- Holds two speakers and a fan behind the grilles in the back of a robot's barrel-shaped body.
- Datum: midway between two M4 threads in the rear faces of the frame's tubes; x sideways, y to the back, z up. The threads are at x = ±40.
- Speakers: flanges 52 mm square, 3.4 mm holes on a 42 mm square, cups 40 mm deep towards the frame. Centres at x = ±38, z = 61; flange fronts at y = 138.
- Fan: 60 mm square, 15 mm deep, 3.4 mm holes on a 50 mm square, centre at x = 0, z = 134, front at y = 138. It blows out.
- The body's inner wall is round about an axis at y = -20: radius 181 mm at z = 92, 169 mm at z = 168.
- Together they weigh 0.24 kg. 300 a year.

One Z-shaped sheet does it: a flange on the tubes, a shelf to the back, and an upright that carries all three units. Two bends in laser-cut steel need no tool, and zinc plating is enough indoors.

The weight is trivial; the threads set the thickness. At 3 mm the upright takes M3 threads of six turns, so speakers and fan are screwed on from inside without nuts.

The upright is 136 mm wide at the speakers. Above them it narrows to 66 mm, because the body's wall closes in; the top corners keep about 5 mm from it. Openings of 46 mm and 57 mm let sound and air through to the grilles.

The shelf has a 100 × 76 mm window, so warm air from below can rise to the fan. Two 4.5 mm holes meet the threads in the tubes.

CAD program (CadQuery, mm):

```python
"""Speaker bracket. The origin is on the floor, on the axis of the robot's body; the brief's datum lies at (0, 20, 464)."""

import cadquery as cq

TUBE_X = 40
TUBE_H = 40
SHELF_Z, SHELF_SCREW_Z = 482, 464
SPEAKER_Y = 158
SPEAKER_X = 38
SPEAKER_Z = 525
SPEAKER_HOLES = 21
FAN_Z = 598
FAN_HOLES = 25
CLEAR = {3: 3.4, 4: 4.5, 5: 5.5, 6: 6.6, 8: 9}


def corners(a, b):
    return [(a, b), (-a, b), (-a, -b), (a, -b)]


def rods(d, spots, y0, y1):
    """Cylinders along y, at spots given as x and z."""
    return cq.Workplane("XZ", origin=(0, y0, 0)).pushPoints(spots).circle(d / 2).extrude(y0 - y1)


def shelf(side, reach, top, t):
    """A Z from the frame's face out to an upright at reach."""
    y = side * TUBE_H / 2
    low, high = SHELF_Z - t / 2, SHELF_Z + t / 2
    body = (
        cq.Workplane("YZ")
        .polyline([
            (y, SHELF_SCREW_Z - 10),
            (y + side * t, SHELF_SCREW_Z - 10),
            (y + side * t, low),
            (reach + t, low),
            (reach + t, top),
            (reach, top),
            (reach, high),
            (y, high),
        ])
        .close()
        .extrude(68, both=True)
    )
    # inside radius t, outside radius 2 t
    bends = [(y + side * t, low, t), (y, high, 2 * t), (reach, high, t), (reach + t, low, 2 * t)]
    for bend_y, bend_z, radius in bends:
        body = body.edges("|X").edges(cq.selectors.NearestToPointSelector((0, bend_y, bend_z))).fillet(radius)
    return body


SPEAKER_SPOTS = [(s * SPEAKER_X + x, SPEAKER_Z + z) for s in (1, -1) for x, z in corners(SPEAKER_HOLES, SPEAKER_HOLES)]
FAN_SPOTS = [(x, FAN_Z + z) for x, z in corners(FAN_HOLES, FAN_HOLES)]

# the upright is narrower above the speakers
sides = (
    cq.Workplane("XY", origin=(0, SPEAKER_Y, SPEAKER_Z + 31))
    .pushPoints([(56.5, 0), (-56.5, 0)])
    .rect(47, 40)
    .extrude(144)
)
opening = cq.Workplane("XY", origin=(0, 80, SHELF_Z - 5)).rect(100, 76).extrude(10).edges("|Z").fillet(12)

bracket = (
    shelf(1, SPEAKER_Y, FAN_Z + 34, 3)
    .cut(sides)
    .cut(opening)
    .cut(rods(CLEAR[4], [(s * TUBE_X, SHELF_SCREW_Z) for s in (1, -1)], 10, 30))
    .cut(rods(3, SPEAKER_SPOTS + FAN_SPOTS, 150, 170))
    .cut(rods(46, [(s * SPEAKER_X, SPEAKER_Z) for s in (1, -1)], 150, 170))
    .cut(rods(57, [(0, FAN_Z)], 150, 170))
)

result = bracket
```
